A fin is needed under a boat motor's pod, to meet rocks before the propeller does and to be changed with a hand tool after a bad hit. Taking the crossing of pod and shaft axes as datum, the pod is 95.25 mm across, and the propeller, 236 across, begins 121.5 behind; a steel tab 4.76 thick hangs from the pod between 26 and 76 behind, down to 61 below, its right face 0.4 left of the middle, with M4 tapped holes 33 and 69 behind, both 55 below. Allow for a rearward blow of 300 N at the lowest point, in brackish water, and plan for 3,000 a year.

The propeller reaches 118 mm below the axis, so the fin goes down to 139 and touches first. Its front edge sweeps back 48 mm on the way, which lets rocks and weed slide off. The section is a lens, 11 mm thick at the root and 3 at the tip.

Die-cast A380 suits this tapering shape: the mould parts in the middle plane and needs no slides. Powder coating protects it.

A rebate in the left side takes the tab, with 0.3 mm of room round it, and two M4 screws enter from the right. A 300 N blow at the tip loads each with about 300 x 84 / 36 = 700 N, well within an M4. Small round pads give the screw heads flat seats on the curved flank. A bent fin comes off with one hexagon key, and the pod stays closed.

CAD program (CadQuery, mm):

```python
"""Skeg."""

import math
import cadquery as cq

POD_D = 95.25
SKEG = [(-84, -14, -46), (-86, -62, -139)]  # root and tip: rear, front, height
SKEG_SCREWS, TAB_X, TAB_Z, TAB_Y = [(-69, -55), (-33, -55)], (-76, -26), -61, 0.4
SKEG_T = 11


def across(d, at, y0, y1, draft=0.0):
    """A round boss or hole from y0, where it is d across, to y1, narrowing by draft degrees on the way."""
    length = abs(y1 - y0)
    end_radius = d / 2 - length * math.tan(math.radians(draft))
    return cq.Workplane(obj=cq.Solid.makeCone(
        d / 2, end_radius, length,
        cq.Vector(at[0], y0, at[1]), cq.Vector(0, math.copysign(1, y1 - y0), 0),
    ))


def lens(plane, rear, front, thick):
    middle = (rear + front) / 2
    return (
        plane.moveTo(rear, 0.8)
        .threePointArc((middle, thick / 2), (front, 0.8))
        .lineTo(front, -0.8)
        .threePointArc((middle, -thick / 2), (rear, -0.8))
        .close()
    )


def skeg_body():
    """A lens section, swept back from the root to the tip."""
    (root_rear, root_front, root_z), (tip_rear, tip_front, tip_z) = SKEG
    root = lens(cq.Workplane("XY", origin=(0, 0, root_z)), root_rear, root_front, SKEG_T)
    return lens(root.workplane(offset=tip_z - root_z), tip_rear, tip_front, 3).loft(ruled=True)


part = skeg_body()
for at in SKEG_SCREWS:
    part = part.union(across(9, at, -SKEG_T / 2 - 0.1, 0, -3))

# the top, falling by a degree to each side
top = -POD_D / 2 - 0.1
side = top - SKEG_T * math.tan(math.radians(1))
part = part.cut(
    cq.Workplane("YZ", origin=(SKEG[0][0] - 5, 0, 0))
    .polyline([(-SKEG_T, side), (0, top), (SKEG_T, side), (SKEG_T, -30), (-SKEG_T, -30)])
    .close()
    .extrude(SKEG[0][1] - SKEG[0][0] + 10)
)

# rebate for the tab
x0, x1, z0, z1 = TAB_X[0] - 0.3, TAB_X[1] + 0.3, TAB_Z - 0.3, -30
part = part.cut(
    cq.Workplane(cq.Plane(origin=((x0 + x1) / 2, TAB_Y, (z0 + z1) / 2), xDir=(1, 0, 0), normal=(0, 1, 0)))
    .placeSketch(cq.Sketch().rect(x1 - x0, z1 - z0).vertices().fillet(2))
    .extrude(7 - TAB_Y, taper=-3)
)

for at in SKEG_SCREWS:
    part = part.cut(across(4.4, at, TAB_Y, -7, -2))

result = part
```
